From its nose, the input hub of a strain wave reducer takes a 17 mm motor shaft reaching 25 mm in, with a 5 x 5 key, about 4 N m and up to 5,000 rpm; side access for securing the shaft is at 4.4 mm. Along it sit a 35 mm lip seal from 11 to 18, a 35 x 47 x 7 bearing from 20, a 45.2 x 61.3 x 9 flexible bearing from 42.5, which must be bent 0.27 mm out and in, and a 30 x 42 x 7 bearing from 54 to the end at 61. A 1 mm retainer and a circlip for a 38 mm shaft hold the flexible bearing on the nose side; grease surrounds everything past the seal and must not reach the motor. The order is 1,500 a year.

Hub and cam are one piece of tempered 42CrMo4 bar, so no coupling sits between them. The oval measures 45.76 by 44.68 mm. It is contour milled and gauged, and the journals are ground last, true to it.

A 47.5 mm collar stops the flexible bearing's inner race on the output side. The 38 mm waist carries the circlip groove and stops the front bearing. The seal track is hardened and 34.9 mm across, so that bearing slides over it to its tighter seat.

The keyed bore is 28 mm deep, 3 mm more than the shaft needs. Behind it the hub opens to 23.5 mm, which clears the keyway broach, and a 25 mm seat at the tail takes a sealing cap. Two M5 set screws at 4.4 mm, 90 degrees apart, press on the key and on the shaft.

The model, in OpenSCAD:

```openscad
/* Cam hub. */

$fn = 180;

EDGE = 0.5;  // chamfer on outer edges and lead-ins
BREAK = 0.3;  // chamfer on thin walls
TIGHT = 0.018;  // mean interference of an m5 bearing seat
MODULE = 0.3;
WAVE = 0.9 * MODULE;  // the cam's lift
SHAFT_D = 17;
SHAFT_L = 30;
KEY_W = 5;
KEYWAY_DEPTH = 2.3;
FRONT_BEARING = [35, 47, 7];
REAR_BEARING = [30, 42, 7];
WAVE_BEARING = [45.2, 61.3, 9];
INPUT_SEAL = [35, 45, 7];
SHIM = [39, 41.6, 0.5];  // picked at assembly from 0.2 to 0.8 thick, for 0.1 of end play at most
CAP_D = 25;  // shuts the motor bore off from the grease
CAP_W = 7;
SQUARE_H = 18;
RECESS_DEPTH = 16;
ACCESS_Z = -8.6;
PLATE_T = 7;
SHOULDER_T = 2;
FLOOR_Z = RECESS_DEPTH - SQUARE_H;
SHOULDER_Z = FLOOR_Z + INPUT_SEAL[2];  // the seal lies flush in the recess, and is changed with only the motor off
FRONT_BEARING_Z = SHOULDER_Z + SHOULDER_T;
BOSS_Z = FRONT_BEARING_Z + FRONT_BEARING[2];
FLEX_L = 32.5;
RIM_T = 3;
BAND_W = 11;
BALL_Z = FLEX_L - BAND_W / 2;  // the balls run under the middle of the teeth
INNER_W = 20;
INNER_SETBACK = 1;
SPLINE_W = 9.5;
COVER_SEAT_DEPTH = 8;
FLEX_AT = PLATE_T;
RING_AT = FLEX_AT + RIM_T;
INNER_AT = RING_AT + INNER_SETBACK;
SPLINE_AT = INNER_AT + INNER_W;
COVER_AT = SPLINE_AT + SPLINE_W;
SHIM_AT = COVER_AT + COVER_SEAT_DEPTH - SHIM[2];
REAR_BEARING_AT = SHIM_AT - REAR_BEARING[2];
CAM_AT = FLEX_AT + BALL_Z - WAVE_BEARING[2] / 2;
HUB_AT = -13;
BORE_CHAMFER = 1.2;
NOSE_CHAMFER = 0.8;
BORE_L = SHAFT_L - (SQUARE_H + HUB_AT) + 3;
HOLLOW_D = 23.5;  // beyond the motor's shaft the hub is hollow, and clears the broach
NOSE_D = INPUT_SEAL[0] - 0.1;  // seal track, h11: the front bearing slides over it
WAIST_D = 38;
COLLAR_D = 47.5;
COLLAR_W = 1;
ABUTMENT_D = 33;
UNDERCUT = 0.4;  // tool run-out at the shoulder of each bearing seat, on the diameter and along it
UNDERCUT_W = 1.5;
SET_SCREW = 5;
SET_SCREW_ANGLES = [0, 90];
CLIP_T = 1.75;  // DIN 471 for a 38 shaft
CLIP_GROOVE_D = 36;
CLIP_GROOVE_W = 1.85;
RETAINER_T = 1;
RETAINER_PLAY = 0.15;
CAM_R = (WAVE_BEARING[0] + TIGHT) / 2;
CAM_FOOT_D = 2 * (CAM_R - WAVE) - UNDERCUT;  // where the cam's lead-in begins, and the floor of its run-out
HUB_L = SHIM_AT - HUB_AT;
NOSE_L = FRONT_BEARING_Z - EDGE - HUB_AT;
WAIST_Z = BOSS_Z - HUB_AT;
CAM_Z = CAM_AT - HUB_AT;
JOURNAL_Z = REAR_BEARING_AT - HUB_AT;
COLLAR_Z = CAM_Z + WAVE_BEARING[2];
CLIP_Z = CAM_Z - RETAINER_T - RETAINER_PLAY - CLIP_T;
SET_SCREW_Z = ACCESS_Z - HUB_AT;
KEYWAY_R = SHAFT_D / 2 + KEYWAY_DEPTH;

front = FRONT_BEARING[0] + TIGHT;
rear = REAR_BEARING[0] + TIGHT;
collar_end = COLLAR_Z + COLLAR_W;
eps = 0.01;

// Revolves a closed half section, given as points (diameter, z).
module turned(points) {
    rotate_extrude()
        polygon([for (p = points) [p[0] / 2, p[1]]]);
}

module body() {
    turned([
        // nose and front bearing seat
        [SHAFT_D, BORE_CHAMFER],
        [SHAFT_D + 2 * BORE_CHAMFER, 0],
        [NOSE_D - 2 * NOSE_CHAMFER, 0],
        [NOSE_D, NOSE_CHAMFER],
        [NOSE_D, NOSE_L],
        [front, NOSE_L + EDGE],
        [front, WAIST_Z - UNDERCUT_W],
        [front - UNDERCUT, WAIST_Z - UNDERCUT_W],
        [front - UNDERCUT, WAIST_Z],
        // waist and clip groove
        [WAIST_D - 2 * BREAK, WAIST_Z],
        [WAIST_D, WAIST_Z + BREAK],
        [WAIST_D, CLIP_Z],
        [CLIP_GROOVE_D, CLIP_Z],
        [CLIP_GROOVE_D, CLIP_Z + CLIP_GROOVE_W],
        [WAIST_D, CLIP_Z + CLIP_GROOVE_W],
        [WAIST_D, CAM_Z],
        // core of the cam, and collar
        [CAM_FOOT_D, CAM_Z],
        [CAM_FOOT_D, COLLAR_Z],
        [COLLAR_D, COLLAR_Z],
        [COLLAR_D, collar_end],
        [ABUTMENT_D, collar_end],
        [ABUTMENT_D, JOURNAL_Z],
        // rear bearing seat
        [rear - UNDERCUT, JOURNAL_Z],
        [rear - UNDERCUT, JOURNAL_Z + UNDERCUT_W],
        [rear, JOURNAL_Z + UNDERCUT_W],
        [rear, HUB_L - EDGE],
        [rear - 2 * EDGE, HUB_L],
        // cap seat, hollow and bore
        [CAP_D + 2 * EDGE, HUB_L],
        [CAP_D, HUB_L - EDGE],
        [CAP_D, HUB_L - CAP_W],
        [HOLLOW_D, HUB_L - CAP_W],
        [HOLLOW_D, BORE_L],
        [SHAFT_D, BORE_L]
    ]);
}

// The elliptical seat of the wave bearing, with a conical lead-in.
module cam() {
    h = WAVE_BEARING[2] - UNDERCUT_W;
    translate([0, 0, CAM_Z])
        intersection() {
            linear_extrude(height = h)
                difference() {
                    scale([CAM_R + WAVE, CAM_R - WAVE]) circle(r = 1);
                    circle(d = CLIP_GROOVE_D);
                }
            cylinder(h = h, r1 = CAM_FOOT_D / 2, r2 = CAM_FOOT_D / 2 + h);
        }
}

difference() {
    union() {
        body();
        cam();
    }

    // keyway
    translate([0, -KEY_W / 2, -eps])
        cube([KEYWAY_R, KEY_W, BORE_L + 2 * eps]);

    // set screws
    for (a = SET_SCREW_ANGLES)
        translate([0, 0, SET_SCREW_Z])
            rotate([0, 0, a])
                rotate([0, 90, 0])
                    cylinder(h = NOSE_D, d = SET_SCREW);
}
```
